A bought three-pin connector must sit on a motor housing whose cable hole is too small for the connector's body. Design the piece that goes between them. The datum is the housing's flat seat and the centre of its hole.

- Housing: iron, 12 mm hole, four M3 threads on an 18.3 mm square.
- Connector: flange 25.4 mm square and 2.5 mm thick, with holes on the same square. Its body is 15.9 mm across and reaches 4.5 mm below the flange.
- A gasket, 0.5 mm thick when clamped, lies on each side of the piece.
- The screws are M3 x 12 and need at least 4 mm of thread in the iron.
- IP65; about 100 °C; 90 V DC on the pins.
- Quantity: 20,000 a year.

The thickness is caught between two needs. The connector's body reaches 4.5 mm down and must stay off the iron; the 12 mm screws must still bite. At 4 mm, with two gaskets of 0.5, the flange stands 5 mm up. The body clears the seat by 0.5 mm, and the screws have 12 − 2.5 − 5 = 4.5 mm of thread.

The outside matches the connector's 25.4 mm flange, so both gaskets are backed to their edges. The bore is 17 mm, about 0.5 mm clear of the body all round. It leaves at least 2.6 mm of wall to the 3.4 mm screw holes.

Glass-filled PBT keeps its thickness under the screws at 100 °C. The plain grade burns, so the piece takes the flame-retardant one, UL 94 V-0. It is moulded, with five core pins for the bore and holes, and 1° of draft on every side.

The part in build123d (millimetres):

```python
"""Connector spacer. z = 0 is its underside, which lies on the lower gasket, 0.5 above the housing's seat; x = y = 0 is the centre of the hole."""

import math
from build123d import *

MOULD_DRAFT = 1
SCREWS = {3: (5.5, 2.5, 0.5, 3.4, 6), 4: (7, 3, 0.7, 4.5, 8), 5: (8.5, 4, 0.8, 5.5, 10), 6: (10, 5, 1, 6.6, 11), 8: (13, 6, 1.25, 9, 15)}
CLEAR = {d: row[3] for d, row in SCREWS.items()}
BRAKE_PLUG = dict(flange=25.4, t=2.5, holes=18.3, d=15.9, pitch=1.06, barrel=14.3, back=4.5)  # MIL-DTL-5015 size 10SL
PLUG_SPACER_T = 4
PLUG_SPACER_BORE = 17


def polar(r, angle):
    return r * math.cos(math.radians(angle)), r * math.sin(math.radians(angle))


def lean(height, degrees):
    return height * math.tan(math.radians(degrees))


def corner_points(count, r, first):
    return [polar(r, first + k * 360 / count) for k in range(count)]


def plug_holes(plug):
    return corner_points(4, plug["holes"] / math.sqrt(2), 45)


with BuildPart() as spacer:
    with BuildSketch():
        RectangleRounded(BRAKE_PLUG["flange"], BRAKE_PLUG["flange"], 2)
    extrude(amount=PLUG_SPACER_T, taper=MOULD_DRAFT)
    for places, d in (([(0, 0)], PLUG_SPACER_BORE), (plug_holes(BRAKE_PLUG), CLEAR[3])):
        with Locations(places):
            Cone(d / 2 + lean(PLUG_SPACER_T, MOULD_DRAFT), d / 2, PLUG_SPACER_T, align=(Align.CENTER, Align.CENTER, Align.MIN), mode=Mode.SUBTRACT)

result = spacer.part
```
